This is the fixed foot of a foundry robot, between its pedestal and the reducer on which the robot turns. 800 a year. Datum: centre of the underside, x forward, z up.

- Pedestal: 880 mm square, four M24 bolts at (±317, ±243.5).
- Reducer: 320 mm disc, face at z = 220, twelve M16 threads on a 250 mm circle, 12 mm locating pin at (0, -125), midway between two of them, oil outlet at (0, 125).
- Cable pipe: 106 mm bore, with a 144 × 6 mm flange to hold under the disc.
- Rear box: four M10 screws, 226 × 90 mm apart, centred at z = 90 on a face at x = -395; cables pass through. An M6 earth screw goes into the same face at y = -60, z = 139.
- Cable clamp: inside the foot, hung from a face at z = 112 at (-265, 0) by two M6 screws, 33 mm apart along y.
- Sync plate, which marks the robot's zero position: two M4 screws at y = 0, z = 231 and 245, on a face at x = -292.
- Lifting: threads for M16 eye bolts at (±333, ±313).
- A 40 mm pin on the turning frame, at radius 262, ends at z = 247. It must be stopped just beyond ±170°.
- The frame sweeps everything above z = 280, and the reducer's body everything above z = 228 within a radius of 220.
- Loads: 15 kN down; 16 kN m overturning with the arm stretched out at rest, and 24 kN m when it stops there at full torque; 7,750 N m about z.
- Water and release agent; oil must be drainable.

The cables and twelve screws need access from below, so the base is a hollow drum, open underneath. Ductile iron, sand cast, gives that room, the feet and the ribs in one piece. The drum's wall is about 15 mm thick; the deck under the reducer is 34 mm thick at the spot-faced screw heads.

The feet spread to 720 mm square. With the arm in the worst direction, 24 kN m over bolt pitches of 487 and 634 mm pulls √(24.6² + 18.9²) = 31 kN on one M24 bolt, or 88 MPa. Thirty-one ribs stiffen the shoulder between drum and neck.

A 5 mm deep pilot centres the reducer, and the pin only clocks it. The pipe's flange lies captive in a recess below. Oil leaves through a drilled passage to a side plug.

The stop is a cast lug, 44 mm wide, which the pin meets at 170.8°. At full torque it takes 7,750 / 0.262 = 30 kN, about 140 MPa at its root. A blow at speed is still to be tested.

CAD program (CadQuery, mm):

```python
"""Base."""

import math
import cadquery as cq

SPIGOT = 5  # depth to which a carrier enters its link
LEAD_IN = 1
PITCH = {4: 0.7, 6: 1, 10: 1.5, 16: 2, 13.16: 1.337}
TAP_DRILL = {4: 3.3, 6: 5, 10: 8.5, 16: 14, 13.16: 11.8}
G14 = 13.16
CARRIER = 320
DRUM_R, FOOT, FOOT_IN, FOOT_H, ANCHOR_R = 340, 360, 175, 45, 400
DECK_Z, NECK_Z, SNOUT_X = 186, 225, -395
PIPE_FLANGE = 144
CHEEK_FLOOR = 112
DRAIN_Y, DRAIN_Z = 125, 201
QUARTERS = (0, 90, 180, 270)


def polar(r, angle):
    return r * math.cos(math.radians(angle)), r * math.sin(math.radians(angle))


def polygon(plane, points):
    """A closed outline through corners (u, v) or (u, v, radius); the first corner is sharp."""
    path = plane.moveTo(*points[0])
    for before, here, after in zip(points, points[1:], points[2:] + points[:1]):
        if len(here) == 2:
            path = path.lineTo(*here)
            continue
        p = cq.Vector(*here[:2])
        a = (cq.Vector(*before[:2]) - p).normalized()
        b = (cq.Vector(*after[:2]) - p).normalized()
        half = math.acos(a.dot(b)) / 2
        leg = here[2] / math.tan(half)
        start, end = p + a * leg, p + b * leg
        middle = p + (a + b).normalized() * (here[2] * (1 / math.sin(half) - 1))
        path = path.lineTo(start.x, start.y).threePointArc((middle.x, middle.y), (end.x, end.y))
    return path.close()


def turned(profile):
    """A profile of (radius, level) or (radius, level, blend) revolved about z."""
    return polygon(cq.Workplane("XZ"), profile).revolve(360, (0, 0, 0), (0, 1, 0))


def drilled(way, places, *steps):
    """Holes with a drill point, in steps of (diameter, depth); way looks out of the metal."""
    profile, level = [(0, 0)], 0
    for d, depth in steps:
        profile += [(d / 2, -level), (d / 2, -depth)]
        level = depth
    profile.append((0, -level - steps[-1][0] / 2 / math.tan(math.radians(59))))
    tool = turned(profile).val()
    x_dir = (0, 1, 0) if way[0] else (1, 0, 0)
    return cq.Workplane("XY").newObject([tool.moved(cq.Plane(p, x_dir, way).location) for p in places])


def tapped(way, places, size, depth):
    return drilled(way, places, (size, depth), (TAP_DRILL[size], depth + 2 * PITCH[size]))


FOOT_HOLES = [polar(ANCHOR_R, middle + side * 7.5) for middle in (45, 135, 225, 315) for side in (-1, 1)]

# drum, deck and neck
base = turned([(0, 14), (DRUM_R + 2, 14, 4), (DRUM_R, 122, 8), (DRUM_R - 14, 138, 8), (220, 168, 12), (214.3, NECK_Z), (0, NECK_Z)])

# feet
foot = (
    polygon(cq.Workplane("XY", origin=(0, 0, 16)),
            [(FOOT_IN, 250), (250, FOOT_IN), (FOOT, FOOT_IN, 14), (FOOT, FOOT, 36), (FOOT_IN, FOOT, 14)])
    .extrude(FOOT_H - 16)
    .faces(">Z").edges().fillet(5)
)
sole = (
    cq.Workplane("XY")
    .center(*polar(ANCHOR_R * math.cos(math.radians(7.5)), 45))
    .slot2D(2 * ANCHOR_R * math.sin(math.radians(7.5)) + 68, 68, 135)
    .extrude(20)
)
web = [(270, 30), (FOOT - 8, 30), (FOOT - 8, 50, 6), (308, 120, 12), (270, 126)]
web_x = polygon(cq.Workplane("YZ", origin=(FOOT_IN + 6, 0, 0)), web).extrude(16)
web_y = polygon(cq.Workplane("XZ", origin=(0, FOOT_IN + 6, 0)), web).extrude(-16)
for turn in QUARTERS:
    for solid in (foot, sole, web_x, web_y):
        base = base.union(solid.rotate((0, 0, 0), (0, 0, 1), turn))

rib = polygon(cq.Workplane("XZ"), [(232, 150), (318, 128), (318, 142), (308, 160, 6), (244, 177, 6), (232, 166)]).extrude(8, both=True)
for turn in range(-150, 151, 10):
    base = base.union(rib.rotate((0, 0, 0), (0, 0, 1), turn))

snout = cq.Workplane("YZ", origin=(-280, 0, 88)).rect(260, 132).extrude(SNOUT_X + 280).edges("|X").fillet(16)
lug = cq.Workplane("XY", origin=(-260, 0, 201.5)).box(64, 44, 133).edges().fillet(5)  # the stop pin meets this lug
drain_boss = cq.Workplane("XZ", origin=(0, 219, DRAIN_Z)).circle(15).extrude(15)
base = base.union(snout).union(lug).union(drain_boss)

# hollow
base = base.cut(
    turned([(0, -10), (DRUM_R - 12, -10), (DRUM_R - 16, 120, 14), (204, 154, 14), (196, DECK_Z - 3, 12), (56, DECK_Z - 3, 6), (56, 240), (0, 240)])
).cut(
    cq.Workplane("YZ", origin=(-300, 0, 82)).rect(190, 84).extrude(-120).edges("|X").fillet(20)
)

clamp_boss = (
    cq.Workplane("XY", origin=(-265, 0, CHEEK_FLOOR))
    .rect(34, 54).extrude(32)
    .edges("|Z").fillet(8)
    .faces("<Z").edges().fillet(2)
)
base = base.union(clamp_boss)

# seats of the carrier and the pipe flange
base = base.cut(turned([
    (0, NECK_Z), (CARRIER / 2 + LEAD_IN, NECK_Z), (CARRIER / 2, NECK_Z - LEAD_IN), (CARRIER / 2, NECK_Z - SPIGOT),
    (PIPE_FLANGE / 2 + LEAD_IN, NECK_Z - SPIGOT), (PIPE_FLANGE / 2, NECK_Z - SPIGOT - LEAD_IN),
    (PIPE_FLANGE / 2, NECK_Z - SPIGOT - 6), (0, NECK_Z - SPIGOT - 6),
]))

# carrier screws, from below the deck
deck = cq.Workplane("XY", origin=(0, 0, DECK_Z - 4)).polarArray(125, 15, 360, 12)
base = base.cut(deck.circle(13).extrude(4)).cut(deck.circle(17.5 / 2).extrude(40))

# anchor holes
base = base.cut(
    cq.Workplane("XY", origin=(0, 0, FOOT_H - 2)).pushPoints(FOOT_HOLES).circle(53 / 2).extrude(4)
).cut(
    cq.Workplane("XY", origin=(0, 0, -2)).pushPoints(FOOT_HOLES).circle(15).extrude(FOOT_H)
)

# threads of the eye bolts, the snout's cover and the earth screw
base = base.cut(tapped((0, 0, 1), [(x, y, FOOT_H) for x in (-333, 333) for y in (-313, 313)], 16, 33))
base = base.cut(tapped((-1, 0, 0), [(SNOUT_X, y, z) for y in (-113, 113) for z in (45, 135)], 10, 20))
base = base.cut(tapped((-1, 0, 0), [(SNOUT_X, -60, 139)], 6, 14))

# drain under the reducer of axis 1
drain_seal = (0, DRAIN_Y, NECK_Z - SPIGOT - 2.8)
base = base.cut(tapped((0, 1, 0), [(0, 219, DRAIN_Z)], G14, 15))
base = base.cut(drilled((0, 1, 0), [(0, 219 - 18, DRAIN_Z)], (11, 82)))
base = base.cut(cq.Workplane("XY", origin=drain_seal).circle(15).extrude(3))
base = base.cut(drilled((0, 0, 1), [drain_seal], (10, 16)))

# clamp threads, carrier dowel and sync threads
base = base.cut(tapped((0, 0, -1), [(-265, y, CHEEK_FLOOR) for y in (-16.5, 16.5)], 6, 14))
base = base.cut(drilled((0, 0, 1), [(0, -125, NECK_Z - SPIGOT)], (12, 11), (11.8, 11.5)))
base = base.cut(tapped((-1, 0, 0), [(-292, 0, z) for z in (231, 245)], 4, 8))

result = base
```
